- Takes the motor's torque to the pinion shaft that rolls a welding robot's forearm.
- Datum: a 12.5 mm shoulder on that shaft; distances run rearward. The shaft is 10 mm thick, with a key 3 wide and 10 long from 1.5 to 11.5. A ball bearing's inner ring starts at 13.
- Motor pinion: module 0.8, 20°, 13 teeth, shift +0.4, teeth from −1 to 9; centres 38.8 apart. The ratio is 13 to 84.
- A 75 mm nut turns 2 mm in front of the datum, with its edge 30 mm from the shaft's axis.
- Housing wall: 38 mm from the axis.
- 6.3 N m peak, both ways; packed in grease.
- 1,000 a year.

The nut in front overlaps the wheel's rim, so the front face must be flat. That face sits against the shaft's shoulder, so the hub can only grow to the rear. The toothed disc is 8 wide, and a 17 mm hub runs on 5 more. Together they fill the 13 mm between shoulder and bearing, which holds the wheel endways without a nut of its own. The hub also covers the 10 mm key, which the disc alone would not.

With 84 teeth and a shift of −0.4 the tip circle is 68.2 mm, which clears the wall by 3.9 mm. The teeth carry 6.3 / 0.0336 = 188 N, so a plain solid disc is enough.

It is turned from 16MnCr5, the keyway is broached, and the teeth are hobbed and then case-hardened against wear. The 10 mm bore is ground last.

The model, in CadQuery:

```python
"""Roll first wheel. z runs forward, and the shaft's shoulder, the datum, is at z = -143."""

import math
import cadquery as cq

PRESSURE_ANGLE = 20
BACKLASH = 0.025  # in modules, taken off each tooth: room for growth in hardening, run-out and the place of the bores


def polar(r, angle):
    return r * math.cos(math.radians(angle)), r * math.sin(math.radians(angle))


def tip_diameter(module, teeth, shift):
    return module * (teeth + 2 + 2 * shift)


def flank(module, teeth, shift, r):
    """Half the angle, in degrees, that an involute tooth takes up at radius r."""
    alpha, pitch_r = math.radians(PRESSURE_ANGLE), module * teeth / 2
    roll = math.acos(min(1, pitch_r * math.cos(alpha) / r))
    thickness = module * (math.pi / 2 + 2 * shift * math.tan(alpha) - BACKLASH)
    return math.degrees(thickness / (2 * pitch_r) + math.tan(alpha) - alpha - math.tan(roll) + roll)


def tooth_gaps(module, teeth, shift, z0, z1):
    """The ring to cut from a blank to leave its spur teeth; a tooth stands on +x."""
    tip = tip_diameter(module, teeth, shift) / 2
    root = tip - 2.25 * module
    side = [(r, flank(module, teeth, shift, r)) for r in (root, (root + tip) / 2, tip + 0.05)]
    pitch = 360 / teeth
    gaps = (
        cq.Workplane("XY", origin=(0, 0, z0))
        .circle(tip + 1)
        .moveTo(*polar(root, -side[0][1]))
    )
    for k in range(teeth):
        rise, fall = ([polar(r, k * pitch + way * a) for r, a in side] for way in (-1, 1))
        gaps = (
            gaps.threePointArc(rise[1], rise[2])
            .lineTo(*fall[2])
            .threePointArc(fall[1], fall[0])
            .lineTo(*polar(root, (k + 1) * pitch - side[0][1]))
        )
    return gaps.close().extrude(z1 - z0)


def keyway(width, length, shaft, z):
    key_roof = shaft / 2 + 0.45 * width
    return cq.Workplane("XY", origin=(key_roof / 2, 0, z)).box(key_roof, width, 4 * length)


CHAMBER_BACK = -156
ROLL_FIRST = (0.8, 84, -0.4, -151, -143)  # module, teeth, shift, z0, z1
ROLL_FIRST_KEY = (3, 10, 10, -149.5)  # width, length, shaft, z: DIN 6885 A, on the +x side of its shaft
HUB_DIAMETER = 17
EDGE = 0.3  # chamfer on the outer corners and the mouths of the bore


def make_roll_first_wheel():
    module, teeth, shift, z0, z1 = ROLL_FIRST
    width, length, shaft, key_z = ROLL_FIRST_KEY
    bore, hub, tip = shaft / 2, HUB_DIAMETER / 2, tip_diameter(module, teeth, shift) / 2
    half_section = [
        (bore + EDGE, CHAMBER_BACK),
        (hub - EDGE, CHAMBER_BACK),
        (hub, CHAMBER_BACK + EDGE),
        (hub, z0),
        (tip - EDGE, z0),
        (tip, z0 + EDGE),
        (tip, z1 - EDGE),
        (tip - EDGE, z1),
        (bore + EDGE, z1),
        (bore, z1 - EDGE),
        (bore, CHAMBER_BACK + EDGE),
    ]
    return (
        cq.Workplane("XZ")
        .polyline(half_section)
        .close()
        .revolve(360, (0, 0, 0), (0, 1, 0))
        .cut(keyway(width, length, shaft, key_z))
        .cut(tooth_gaps(module, teeth, shift, z0, z1))
    )


result = make_roll_first_wheel()
```
